- Job: keeps two ball bearings apart on a wheel spindle of a greenhouse cart, so that the second can be pressed on without force passing through its balls.
- Bearings: two 6205, 25 x 52 x 15 mm. Their inner rings offer a flat face from 27 to 34 mm diameter.
- Housing: the shoulders that locate the two outer rings are 43.8 mm apart, and the bore between them is 46 mm. The spindle needs 0.2 mm of end play.
- Spindle: 25.01 mm at the bearing seats, slimmer between them.
- Load: up to 5 kN from the press at assembly. In service, side loads pass from shoulder or circlip straight into a bearing.
- Damp surroundings. 120 a year.

The length decides everything here. Outer-ring shoulders 43.8 mm apart plus 0.2 mm of end play give 44 mm between the inner rings. If the part were shorter than the shoulders' distance, the bearings would be clamped against the housing.

It is a plain sleeve of S235 drawn tube, 30 mm outside and 26 mm inside, so only the ends need work. The lathe faces them to length and breaks the outer edges by 0.3 mm. The bore clears the bearing seat by about 0.5 mm a side and slides over it without fitting.

Outside, 30 mm stays within the inner ring's face and far from the housing. Contact runs from 27 to 29.4 mm diameter, about 106 mm², so 5 kN presses with 47 MPa, which mild steel takes easily. Zinc plating keeps rust away from the bearings.

The part in CadQuery (millimetres):

```python
"""Bearing spacer. Between the inner rings, so that neither is pressed on through its balls."""

import cadquery as cq

WHEEL_BEARING = (25, 52, 15)
BEARING_SPACER = (26, 30)
HOUSING_L = 70
HOUSING_PILOT = (60, 4)
BEARING_SPACER_L = HOUSING_L + HOUSING_PILOT[1] - 2 * WHEEL_BEARING[2]

bore, outside = BEARING_SPACER

result = (
    cq.Workplane("XY")
    .circle(outside / 2)
    .extrude(BEARING_SPACER_L)
    .faces("<Z or >Z")
    .edges()
    .chamfer(0.3)
    .faces(">Z")
    .workplane()
    .hole(bore)
)
```
